A mowing robot raises its deck with two cross shafts that turn in pillow blocks under the frame. This part seats one pillow block.

- The frame above is a 50 mm wide box tube with a 2.5 mm steel floor sheet under it. The part sits on the sheet's underside, within the tube's width.
- The pillow block has a foot of 140 x 38 mm, 15 mm thick, with two M10 x 25 bolts 105 mm apart along the tube. Its shaft axis lies 36.5 mm from the foot.
- The shaft axis must lie 45 to 55 mm below the floor sheet.
- Worst load: 5.5 kN at the shaft when the lift actuator stalls, of which 5 kN acts along the tube.
- The bolts must come out from below, with no access from above.
- Wet grass and dirt.
- 80 a year.

The floor sheet alone would give an M10 thread less than two turns, so the block needs a thicker seat with its own threads.

I cut it from 12 mm S235 plate by laser and tap it. The bolt is 25 long and the foot takes 15, so 10 mm of thread engages, one diameter, and the bolt's end stays 2 mm short of the sheet. The shaft then lies 12 + 36.5 = 48.5 mm below the sheet, inside the range asked for.

The 5 kN along the tube acts 36.5 mm from the seat and tries to tip the block: 5,000 x 36.5 / 105 = 1.7 kN on one bolt, which is light for M10.

The outline is 150 x 44 mm. It holds the whole foot and leaves 3 mm to each edge of the tube, so the weld to the sheet lies beneath the tube. The corners have a 6 mm radius.

The part in CadQuery (millimetres):

```python
"""Bearing pad."""

import cadquery as cq

BLOCK_BOLTS = 105
BLOCK_PAD = (150, 44, 12)

result = (
    cq.Workplane("XY")
    .box(*BLOCK_PAD, centered=(True, True, False))
    .edges("|Z")
    .fillet(6)
    .faces(">Z")
    .workplane(origin=(0, 0, BLOCK_PAD[2]))
    .pushPoints([(-BLOCK_BOLTS / 2, 0), (BLOCK_BOLTS / 2, 0)])
    .hole(10)
)
```
